Six thousand a year, four to a bench: the end pieces for the sliding handles of two vises.

The handle is a beech rod, 23.9 mm in diameter and 268 long. It slides through a 24.5 mm hole in a wooden hub, and one of your pieces at each end keeps it from falling out. The handle drops through the hub many times a day until your piece hits it. Hands push on the end with up to 250 N, and sleeves and palms brush past. The piece goes on after the handle is in the hub and never has to come off. Greasy, sweaty hands; dry winters, damp summers.

The piece has to be too big for a 24.5 mm hole, stay on for good and feel smooth in the palm. It is turned from beech, like the rod, and glued on.

A blind bore, 24 mm in diameter and 15 deep, takes the rod. That gives about 1,130 mm² of glue surface and leaves 12 mm of solid wood over the rod's end.

The face towards the hub is 28 mm across, so it overlaps the hole all round. From there the knob widens to 34 mm over the first 11 mm, which thickens the wall from 2 mm at the mouth to 5. The outer end is rounded with a 12 mm radius for the palm. The whole knob is 27 long. The 2 mm rim at the mouth is its thinnest place, and it takes the knocks against the hub.

The part in CadQuery (millimetres):

```python
"""Knob."""

import cadquery as cq

HANDLE_D = 24
KNOB_D, KNOB_NECK_D, KNOB_FLARE, KNOB_L, KNOB_R, KNOB_BORE = 34, 28, 9, 27, 12, 15

profile = (
    cq.Sketch()
    .polygon(
        [
            (0, 0),
            (KNOB_NECK_D / 2, 0),
            (KNOB_D / 2, KNOB_FLARE),
            (KNOB_D / 2, KNOB_L),
            (0, KNOB_L),
            (0, 0),
        ]
    )
    .vertices(">X")
    .fillet(KNOB_R)
    .reset()
)

knob = (
    cq.Workplane("XZ")
    .placeSketch(profile)
    .revolve(360, (0, 0, 0), (0, 1, 0))
    .faces("<Z")
    .workplane(origin=(0, 0, 0))
    .hole(HANDLE_D, KNOB_BORE)
)

result = knob
```
